Design the first moving tube of a four-tube lifting column. Heights are from its own foot, column closed.

It slides in a collar with a 60.1 mm square bore, on eight round pads, 10 mm across with 5 mm pegs, that it carries at its foot. The tube outside it is 66 mm square inside. A carrier, 55.8 mm square, fills its foot and takes M3 screws from front and back at x ±11, height 10. Four fixed blocks, 10 mm wide at x ±20, reach 4 mm above the foot under the front and back walls.

The next tube, 50 mm square, has its foot at 17 mm. It rises 233.3 mm and must keep 65 mm inside. Its collar has a 56.04 mm square skirt, 8 mm deep, pressed into our mouth and adjusted by an M3 grub screw per side, 3 mm below the rim. Two stop pads with 5 mm pegs sit inside, front and back, 21 mm below the rim.

The guides put 141 N on the walls near the corners. Low mass matters. 200 a year.

The length follows from the travel: 17 + 233.3 + 65 = 315.3 mm, so I saw it to 316. The collar outside and the skirt inside set a 60 mm square with 2 mm walls.

Carbon fibre and epoxy weighs a little over half as much as aluminium at the same size. It comes as precision square tube, so the work left is sawing, then drilling, tapping and notching in a jig.

The pad holes lie 5.5 mm in from each side, close to the corners, because the guide load would bend the middle of a thin wall. They are 10.5 mm above the foot, so that the pads, which reach down to 5.5 mm, clear the fixed blocks.

Two notches in both the front and back walls, 12 mm wide and 5 mm high, pass over the blocks with 1 mm to spare. Their corners are rounded to 2.2 mm so that the laminate doesn't start to split there. The remaining holes follow the screws and pegs.

The model, in FreeCAD:

```python
"""Tube 2."""

import FreeCAD as App
import Part
from FreeCAD import Vector

CLOSED_HEIGHT = 405
STAGE_STROKE = 237  # from stop to stop: 11 mm of over-travel at the cap
LEAD = 4  # all three screws, right-handed: 12 mm of lift a turn
SLIP = 0.2  # play across a plug in its tube, and a tube in its socket
CLEARANCE = {3: 3.4, 4: 4.5, 5: 5.5}
TUBE_W = (70, 60, 50, 40)
TUBE_R = 1.5
TUBE_WALL = (2, 2, 2, 1.5)
TUBE_INSIDE = [w - 2 * wall for w, wall in zip(TUBE_W, TUBE_WALL)]
STEP = 17  # from one rim to the next
CAP_TOP = 8
RIM_Z = (*(348 + k * STEP for k in range(3)), CLOSED_HEIGHT - CAP_TOP)
FOOT_Z = tuple(32 + k * STEP for k in range(4))  # 65 of overlap is left at full lift
GRUB_DROP = 3
PEG_D, PEG_DROP = 5, 21
PAD_INSET = 5.5
PAD_RISE = (10.5, 5.5, 5.5)
CARRIER_SCREW_RISE = 10  # above the feet of tubes 2 and 3; the screws' heads meet the stop pads
SOCKET_SCREW_PITCH = 40
SOCKET_SCREW_Z = 47.5
NOTCH = (12, 5)  # in the foot of tube 2, over each clamp block
PLUG_R = 2  # corners of all that fits inside a tube
BASE_BEARING = (8, 22, 7)  # 608, two of them
BASE_BEARING_Z = 28
PULLEY_Z = 3.6
TURNS = (64, 62, 62)
SCREW_TIP_L = 14
SCREW_SHOULDER = 2.5
NUT_H = (15, 16, 16)
NUT_FLANGE = 4
RUNNING_GAP = 1  # between what turns and what doesn't
BEARING = {1: (17, 26, 5), 2: (25, 32, 4)}  # 6803 and 6705
SHOULDER_H = 2
RUN_OUT = 6
NECK_L = 10
LOCKNUT_H = 4
JOURNAL_START = LOCKNUT_H + 0.5
CARRIER_SCREW_PITCH = (22, 22, 28)
NUT_Z = [46.5]
SCREW_Z = [PULLEY_Z]
THREAD_Z = [BASE_BEARING_Z + 2 * BASE_BEARING[2] + SCREW_SHOULDER]
BEARING_Z, BOSS_TOP_Z = {}, {}
for k in (1, 2):
    SCREW_Z.append(NUT_Z[k - 1] + NUT_H[k - 1] + RUNNING_GAP)
    BEARING_Z[k] = SCREW_Z[k] + JOURNAL_START
    BOSS_TOP_Z[k] = BEARING_Z[k] + BEARING[k][2]
    THREAD_Z.append(BOSS_TOP_Z[k] + SHOULDER_H + RUN_OUT)
    NUT_Z.append(BOSS_TOP_Z[k] + SHOULDER_H + RUNNING_GAP)
THREAD_END_Z = [THREAD_Z[k] + TURNS[k] * LEAD for k in range(3)]
TIP_Z = [THREAD_END_Z[0] + SCREW_TIP_L, THREAD_END_Z[1] + NECK_L, THREAD_END_Z[2] + NECK_L]
CARRIER_Z = [z + NUT_FLANGE for z in NUT_Z]  # the face that each nut's flange bears on
TOP_CARRIER_H = TIP_Z[2] - STAGE_STROKE - CARRIER_Z[2]  # its top meets the tip guide: the upper stop, whose force stays within screw 3
CARRIER_SCREW_Z = [FOOT_Z[1] + CARRIER_SCREW_RISE, FOOT_Z[2] + CARRIER_SCREW_RISE, CARRIER_Z[2] + TOP_CARRIER_H - 4]
CAP_SCREW_PITCH = 20
CAP_SCREW_Z = 393
SIDES = (0, 90, 180, 270)
FRONT_BACK = SIDES[::2]


def on_sides(width, z, pitch=0, sides=FRONT_BACK):
    """Places on the faces of a square prism, z pointing out: one in the middle of each, or two a pitch apart."""
    upright = App.Rotation(Vector(1, 0, 0), 90)
    return [
        App.Placement(Vector(), App.Rotation(Vector(0, 0, 1), a)) * App.Placement(Vector(x, -width / 2, z), upright)
        for a in sides
        for x in sorted({-pitch / 2, pitch / 2})
    ]


def pad_places(k, out=0):
    """The eight foot pads of tube k, that far out from its faces; z = 0 is its foot."""
    return on_sides(TUBE_W[k] + 2 * out, PAD_RISE[k - 1], TUBE_W[k] - 2 * PAD_INSET, SIDES)


def tube_holes(k):
    """The holes of tube k, 0 the outermost: what each is for, its diameter and its places."""
    w, foot, holes = TUBE_W[k], FOOT_Z[k], []
    if k == 0:
        holes.append(("socket screws", CLEARANCE[4], on_sides(w, SOCKET_SCREW_Z - foot, SOCKET_SCREW_PITCH)))
    else:
        holes.append(("foot pad pegs", PEG_D, pad_places(k)))
        holes.append(("carrier screws", CLEARANCE[3], on_sides(w, CARRIER_SCREW_Z[k - 1] - foot, CARRIER_SCREW_PITCH[k - 1])))
    if k == 3:
        holes.append(("cap screws", CLEARANCE[3], on_sides(w, CAP_SCREW_Z - foot, CAP_SCREW_PITCH)))
    else:
        holes.append(("grub threads", 3, on_sides(w, RIM_Z[k] - GRUB_DROP - foot, sides=SIDES)))
    if k < 2:
        holes.append(("stop pad pegs", PEG_D, on_sides(w, RIM_Z[k] - PEG_DROP - foot)))
    return holes


def foot_notches(w):
    pair = []
    for x in (-SOCKET_SCREW_PITCH / 2, SOCKET_SCREW_PITCH / 2):
        notch = Part.makeBox(NOTCH[0], 2 * w, 2 * NOTCH[1], Vector(x - NOTCH[0] / 2, -w, -NOTCH[1]))
        pair.append(notch.makeFillet(PLUG_R + SLIP, [e for e in notch.Edges if e.BoundBox.YLength > w]))
    return pair


k = 1

w = TUBE_W[k]
inside = TUBE_INSIDE[k]
height = RIM_Z[k] - FOOT_Z[k]

part = Part.makeBox(w, w, height, Vector(-w / 2, -w / 2, 0))
part = part.makeFillet(TUBE_R, [e for e in part.Edges if e.BoundBox.ZLength > height / 2])
part = part.cut(Part.makeBox(inside, inside, height + 2, Vector(-inside / 2, -inside / 2, -1)))

cutters = []
for _, d, places in tube_holes(k):
    hole = Part.makeCylinder(d / 2, 2 * TUBE_WALL[k], Vector(0, 0, 0), Vector(0, 0, -1))
    cutters += [hole.transformed(place.toMatrix()) for place in places]
if k == 1:
    cutters += foot_notches(w)

result = part.cut(cutters)
Part.show(result)
```
